A drone's left wing ends at y = 1,022 and needs a tip that steadies the aircraft in yaw and holds a position light. With x forward and heights from the ground, the wing's end section runs from x = -256 to -433 near z = 270. Its two skins are open at the end, with a rib's face at y = 985.5. The light faces down at x = -345, y = 1,010: a 64 × 9 mm lens 2 mm thick, and behind it a 58 × 8 × 0.8 mm board, 3.4 mm above the skin's outer face. Its lead arrives at x = -319, z = 275. Screws of 2.2 mm come up through the lower skin at x = -389 and -289, also at y = 1,010. At 90 km/h the side load is about 6 N. The aircraft may be 500 mm high and 2.4 m in span. Sixty a year.

The shape turns from a flat wing section into a nearly upright blade, and the root must hold a lamp. Printed nylon does both in one piece without a mould.

The blade starts from the wing's own end section, so there is no step. It sweeps back and rises to z = 387, where it leans about 13 degrees outward and thins toward its tip. That stays well inside the height and span allowed. It is hollow, with walls of about 1.2 mm beside the cavity, to keep weight off the wing tip.

A spigot 118 mm wide reaches 35 mm in between the skins, for bonding; the 6 N of side load is small for that area. Pockets in it take lens and board, and two 1.7 mm pilot holes take the screws. A 16 × 5 mm slot lets the lead in, and lets loose powder out of the hollow blade after printing.

CAD program (build123d, mm):

```python
"""Left winglet."""

import math
from bisect import bisect
from functools import cache
from build123d import *

SKIN = 1.0
WALL = 1.2
BOND = 0.08  # glue line
TALL = 450  # height of the spigot's blank, before it is trimmed to the room between the skins
UPPER, LOWER = 1, -1
BOOM_Y, ROOT_Y, TIP_Y = 390, 425, 1022
ROOT_GAP = 0.4
LEADING_X, LEADING_SWEEP = 94, 29  # at the boom
THICKNESS = 0.12  # of the chord, inside the skins
WING = [  # y, trailing edge's x and z, incidence
    (0, -310, 244, 4), (60, -298, 245, 4), (100, -274, 248, 4), (145, -257, 250, 4), (200, -251, 251, 4), (280, -253, 251, 4),
    (360, -260, 251, 4), (425, -274, 251, 3.8), (624, -327, 257, 3.1), (823, -380, 263, 2.4), (1022, -433, 269, 1.7)]
POD = [  # x, height of the middle, half height, half width
    (-390, 225, 0, 0), (-362, 227, 32, 32), (-315, 233, 44, 45), (-250, 242, 55, 61), (-150, 255, 68, 82), (-50, 267, 77, 94),
    (80, 281, 83, 100), (200, 292, 83, 98), (300, 300, 74, 88), (375, 300, 57, 69), (420, 297, 35, 44), (443, 294, 0, 0)]
BLEND = 0.3  # fullness of the fillet between pod and wing
CENTRE_STATIONS = [0, 10, 20, 29, 37, 44, 50, 56, 62, 68, 74, 80, 85, 90, 94, 98, 102, 106, 111, 117, 125, 135, 148, 165, 186, 212, 244, 276, 308, 340, 370, 398, ROOT_Y]
OUTER_STATIONS = [ROOT_Y + ROOT_GAP, 460, 505, 560, 624, 690, 756, 823, 890, 956, TIP_Y]
CHORD_POINTS = 40
LIGHT_X, LIGHT_Y, LENS_SIZE, LIGHT_SCREW_XS = -345, 1010, (64, 9, 2), (-389, -289)
LIGHT_BOARD, LIGHT_DEPTH = (58, 8, 0.8), 3.4  # it passes through the lens's window
WINGLET = [  # y, z, lean of the section, leading and trailing edge's x, thickness against the wing tip's
    (1028, 272, 20, -261, -435, 0.85), (1035, 278, 45, -268, -438, 0.68), (1040, 289, 68, -276, -443, 0.55), (1045, 305, 76, -288, -452, 0.48),
    (1050, 325, 77, -306, -463, 0.42), (1054, 344, 77, -329, -475, 0.37), (1058, 361, 77, -357, -486, 0.31), (1061, 374, 77, -388, -495, 0.25),
    (1063, 382, 77, -422, -500, 0.19), (1064, 387, 77, -462, -499, 0.13)]
WINGLET_SPIGOT = (-398, -280, 987)  # from x, to x, inboard end
PILOT = 1.7  # for 2.2 mm tapping screws in nylon


def between(rows, x):
    """The row at x, on curves that pass through the given rows and never overshoot them."""
    k = min(max(bisect([row[0] for row in rows], x) - 1, 0), len(rows) - 2)
    step = rows[k + 1][0] - rows[k][0]
    t, row = (x - rows[k][0]) / step, []
    for i in range(1, len(rows[0])):
        rates = [(rows[j + 1][i] - rows[j][i]) / (rows[j + 1][0] - rows[j][0]) for j in (max(k - 1, 0), k, min(k + 1, len(rows) - 2))]
        p, q = (2 * a * b / (a + b) * step if a * b > 0 else 0 for a, b in zip(rates, rates[1:]))
        a, b = rows[k][i], rows[k + 1][i]
        row.append(a + p * t if t < 0 else b + q * (t - 1) if t > 1 else (1 - t) ** 2 * ((1 + 2 * t) * a + t * p) + t * t * ((3 - 2 * t) * b + (t - 1) * q))
    return row


def spaced(start, end, count):
    """Places from start to end that crowd toward both ends."""
    return [start + (end - start) * (1 - math.cos(math.pi * k / count)) / 2 for k in range(count + 1)]


def foil(u):
    """Half thickness of a NACA four-digit section of thickness 1 at the share u of its chord."""
    return 5 * (0.2969 * math.sqrt(u) - 0.126 * u - 0.3516 * u ** 2 + 0.2843 * u ** 3 - 0.1036 * u ** 4)


@cache
def chord(y):
    """Leading and trailing edge's x, the trailing edge's z and the chord's slope."""
    tail, z, incidence = between(WING, abs(y))
    nose = LEADING_X - (math.hypot(y, 8) - BOOM_Y) * math.tan(math.radians(LEADING_SWEEP))
    return nose, tail, z, math.tan(math.radians(incidence))


POD_SQUARES = [(x, z, high ** 2, wide ** 2) for x, z, high, wide in POD]


def airframe(x, y):
    """Middle height and squared half depth of the room inside the skins; the square is negative outside the plan.
    The reflexed wing and the elliptical pod flow into each other by a soft maximum of their squares."""
    nose, tail, z, slope = chord(y)
    length = nose - tail
    u = (nose - x) / length
    if u < 0:
        wing = 2.2 * THICKNESS ** 2 * length * (nose - x) - (x - nose) ** 2 / 2
    elif u > 1:
        wing = -(tail - x) ** 2 / 2
    else:
        wing = (THICKNESS * length * foil(u) * (1 - 0.35 * u * u)) ** 2
    middle, high, wide = between(POD_SQUARES, x)
    pod = high - y * y * (high / wide if wide > 1 else 0.6)
    soft, larger = BLEND * max(high, 0) + 60, max(pod, wing)
    of_pod, of_wing = math.exp((pod - larger) / soft), math.exp((wing - larger) / soft)
    square = larger + soft * math.log(of_pod + of_wing)
    camber = (0.34 - 0.42 * min(max(u, 0), 1)) * math.sqrt(max(square, 0))
    return (of_pod * middle + of_wing * (z + slope * (x - tail) + camber)) / (of_pod + of_wing), square


def inner_z(x, y, side):
    """Height of the inside of the upper or lower skin."""
    middle, square = airframe(x, y)
    return middle + side * (math.sqrt(max(square, 0)) + BOND / 4)


def last_inside(inside, near, far):
    for _ in range(36):
        half = (near + far) / 2
        near, far = (half, far) if inside(half) else (near, half)
    return near


def seat(x, y, side, out=SKIN):
    """The plane that touches the skin at x, y: its normal points out of the airframe, its x forward."""
    ahead = Vector(0.2, 0, inner_z(x + 0.1, y, side) - inner_z(x - 0.1, y, side))
    aside = Vector(0, 0.2, inner_z(x, y + 0.1, side) - inner_z(x, y - 0.1, side))
    normal = ahead.cross(aside).normalized() * side
    return Plane(Vector(x, y, inner_z(x, y, side)) + normal * out, ahead, normal)


@cache
def inner_line(y, side):
    ends = [last_inside(lambda x: airframe(x, y)[1] > 1e-9, sum(chord(y)[:2]) / 2, far) for far in (POD[-1][0] + 20, WING[-1][1] - 60)]
    return [Vector(x, y, inner_z(x, y, side)) for x in spaced(*ends, CHORD_POINTS)]


@cache
def skin_line(y, side, out):
    """Points from the leading to the trailing edge at station y, on the surface that lies out beyond the skin's inside."""
    line, beside, other = inner_line(abs(y), side), inner_line(abs(y) + 0.2, side), inner_line(abs(y), -side)
    points = []
    for k, point in enumerate(line):
        along = line[min(k + 1, CHORD_POINTS)] - (line[k - 1] if k else other[1])
        normal = along.cross(beside[k] - point).normalized() * -side
        reach = out / (normal.X ** 2 + normal.Z ** 2)
        points.append(Vector(point.X + normal.X * reach, y, point.Z + normal.Z * reach))
    return points


def spline(points):
    return Edge.make_spline(points, [points[1] - points[0], points[-1] - points[-2]], parameters=list(range(len(points))), scale=False)


def lines(*points):
    return [Edge.make_line(a, b) for a, b in zip(points, points[1:])]


def band(one, other):
    """The closed outline between two rows of points."""
    return Wire([spline(one), *lines(one[-1], other[-1]), spline(other[::-1]), *lines(other[0], one[0])])


def stations(start, end):
    """The stations that cover the span from start to end."""
    every = [-y for y in CENTRE_STATIONS[:0:-1]] + CENTRE_STATIONS + OUTER_STATIONS[1:] + [TIP_Y + 60]
    return tuple(every[max(bisect(every, start) - 2, 0):bisect(every, end) + 2])


def room(start, end):
    """The room between the skins from one station to another, less the glue lines."""
    return Solid.make_loft([band(*(skin_line(y, side, -BOND)[1:-4] for side in (UPPER, LOWER))) for y in stations(start, end)])


UNDER = (Align.CENTER, Align.CENTER, Align.MAX)
LIGHT = seat(LIGHT_X, LIGHT_Y, LOWER)
LIGHT_LEAD = (LIGHT_X + 26, round(LIGHT.origin.Z) + 12)


def rib_plane(y):
    return Plane.XZ.offset(-y)


def oblong(x0, x1, y0, y1, radius=0):
    with BuildSketch() as hole:
        with Locations(((x0 + x1) / 2, (y0 + y1) / 2)):
            RectangleRounded(abs(x1 - x0), abs(y1 - y0), radius) if radius else Rectangle(abs(x1 - x0), abs(y1 - y0))
    return hole.sketch


def winglet_section(row, hollow=False):
    """The wing tip's section, brought to a station of the winglet."""
    y, z, lean, nose, tail, thick = row
    sides = [skin_line(TIP_Y, side, SKIN) for side in (UPPER, LOWER)]
    front, back = sides[0][0], (sides[0][-1] + sides[1][-1]) / 2
    up, curves = Vector(0, 0, 1).rotate(Axis.X, lean), []
    for side, line in zip((UPPER, LOWER), sides):
        points = []
        for point in line:
            u = (front.X - point.X) / (front.X - back.X)
            height = (point.Z - back.Z) * thick + side * (1 - thick) * 0.6 * u - side * WALL * hollow
            points.append(Vector(nose + (tail - nose) * u, y, z) + up * height)
        curves.append(points[5:29] if hollow else points)
    if hollow:
        return band(*curves)
    curves[1][0] = curves[0][0]
    return Wire([spline(curves[0]), *lines(curves[0][-1], curves[1][-1]), spline(curves[1][::-1])])


@cache
def make_left_winglet():
    back, front, inboard = WINGLET_SPIGOT
    tip = [skin_line(TIP_Y, side, SKIN) for side in (UPPER, LOWER)]
    root = (TIP_Y + BOND, (tip[0][-1].Z + tip[1][-1].Z) / 2, 0, tip[0][0].X, tip[0][-1].X, 1)
    rows = [(k, *row) for k, row in enumerate([root, *WINGLET])]
    long, wide, thick = LIGHT_BOARD
    with BuildPart() as spigot:  # bonded and screwed between the skins; it carries the light's board
        with BuildSketch():
            add(oblong(back, front, inboard, TIP_Y + 1))
            add(oblong(back + 2, front - 2, inboard + 2, LIGHT_Y - 8, 2), mode=Mode.SUBTRACT)
            add(oblong(LIGHT_X - long / 2 + 5, LIGHT_X + long / 2, LIGHT_Y - wide / 2 + 1.2, LIGHT_Y + wide / 2 - 1.2, 2), mode=Mode.SUBTRACT)
        extrude(amount=TALL)
        add(room(inboard, TIP_Y), mode=Mode.INTERSECT)
        with BuildSketch(Plane.XY.offset(LIGHT.origin.Z + 9.5)):
            add(oblong(back + 2.2, front - 2.2, inboard + 2.2, TIP_Y - 1, 2))
        extrude(amount=30, mode=Mode.SUBTRACT)
        with Locations(LIGHT):
            Box(LENS_SIZE[0] + 0.8, LENS_SIZE[1] + 0.6, 2 * (LIGHT_DEPTH + thick + BOND), mode=Mode.SUBTRACT)
        with Locations(*[seat(x, LIGHT_Y, LOWER) for x in LIGHT_SCREW_XS]):
            Cylinder(PILOT / 2, 7.2, align=UNDER, mode=Mode.SUBTRACT)
    with BuildPart() as winglet:
        add(Solid.make_loft([winglet_section(between(rows, k * len(WINGLET) / 19)) for k in range(20)]))
        add(spigot.part)
        add(Solid.make_loft([winglet_section(between(rows, 0.8 + k * 0.46), True) for k in range(14)]), mode=Mode.SUBTRACT)
        with BuildSketch(rib_plane(inboard - 1)):  # for the light's lead, and to let the powder out
            with Locations(LIGHT_LEAD):
                SlotOverall(16, 5)
        extrude(amount=inboard - TIP_Y - 7, mode=Mode.SUBTRACT)
    return winglet.part


result = make_left_winglet()
```
